This housing holds the vertical elbow joint of a manipulator arm, at 300 pieces a year. From its lower face up, two opposed taper roller bearings (55 × 90 × 23 mm) fill 8 to 109 mm, with a 70 × 90 × 7 mm lip seal under them. Two horizontal steel webs, 12 mm thick, hold the housing with their undersides at 56 and 96 mm. A brake disc with a 76 mm bore lies against the lower face and puts 380 N m into it. The disc also carries the joint's end stop, 80 mm from the axis, which can take a blow of 17 kN. The forearm below bends the joint with 2.4 kN m, and hangs from it with 1.5 kN. A hood covers the top; dust from below must stay out.

With the bearings about 100 mm apart, 2.4 kN m becomes roughly 24 kN on each cup, so the seats need a stiff ring around them. I take S355 hollow bar, turned to 115 mm and 112 mm high. That leaves 12.5 mm of wall round the 90 mm seats.

The housing is welded into both webs first, and the seats are bored afterwards, since weld shrinkage would spoil them. They are 0.065 mm under size to grip the cups. Between them the bore is 6 mm smaller, and the two shoulders take the cups' backs. The lower seat runs on down to the face, so the seal presses into the same bore.

Eight M6 threads, 12 mm deep, sit on a 103 mm circle in the lower face, near the middle of the wall. Braking puts 380 / (8 × 0.0515) = 0.92 kN on each screw's place. A blow on the end stop is worse: it brings 17 × 0.08 = 1.36 kN m and the 17 kN itself, so up to 1.36 / (8 × 0.0515) + 17 / 8 = 5.4 kN on one screw. An M6 screw of class 10.9 shears at about 12 kN, so eight hold.

The model, in FreeCAD:

```python
"""Elbow housing."""

import FreeCAD as App
import Part
from FreeCAD import Vector
from math import cos, radians, sin

cup_grip = 0.065
pitches = {6: 1}
tap_drills = {6: 5}
elbow_d = 115
elbow_h = 112
elbow_screw_pcd = 103
elbow_bearing = (55, 90, 23)
elbow_seat = 8
elbow_span = 101
elbow_screws = 8


def polar(r, angle, z=0):
    return Vector(r * cos(radians(angle)), r * sin(radians(angle)), z)


def circle(pcd, count, z=0, start=0):
    return [polar(pcd / 2, start + 360 * k / count, z) for k in range(count)]


def drill(part, points, d, depth):
    """Cuts blind tapped holes, going up from the points, out of the part."""
    drill_r = tap_drills[d] / 2
    drill_depth = depth + 3 * pitches[d]
    tools = []
    for at in points:
        tools += [
            Part.makeCylinder(d / 2, depth, at),
            Part.makeCylinder(drill_r, drill_depth, at),
            Part.makeCone(drill_r, 0, 0.3 * tap_drills[d], at + Vector(0, 0, drill_depth)),
        ]
    return part.cut(tools)


def stepped(steps, edge):
    """Corners (r, z) of steps (d, length) from z = 0, with both ends chamfered."""
    points, z = [], 0
    for d, length in steps:
        points += [(d / 2, z), (d / 2, z + length)]
        z += length
    points[:1] = [(points[0][0] - edge, 0), (points[0][0], abs(edge))]
    points[-1:] = [(points[-1][0], z - abs(edge)), (points[-1][0] - edge, z)]
    return points


def turned(outside, inside, edge=0.5):
    """Revolves stepped outside and inside diameters about z."""
    corners = [Vector(r, 0, h) for r, h in stepped(inside, -edge) + stepped(outside, edge)[::-1]]
    half = Part.Face(Part.makePolygon(corners + corners[:1]))
    return half.revolve(Vector(0, 0, 0), Vector(0, 0, 1), 360)


def seat_of(bearing, grip):
    return bearing[1] - grip, bearing[2]


elbow_housing_holes = circle(elbow_screw_pcd, elbow_screws, 0, 15)

seat, width = seat_of(elbow_bearing, cup_grip)
p = turned(
    [(elbow_d, elbow_h)],
    [(seat, elbow_seat + width), (seat - 6, elbow_span - 2 * width), (seat, elbow_h - elbow_seat - elbow_span + width)],
    1,
)
p = drill(p, elbow_housing_holes, 6, 12)

result = p
Part.show(result)
```
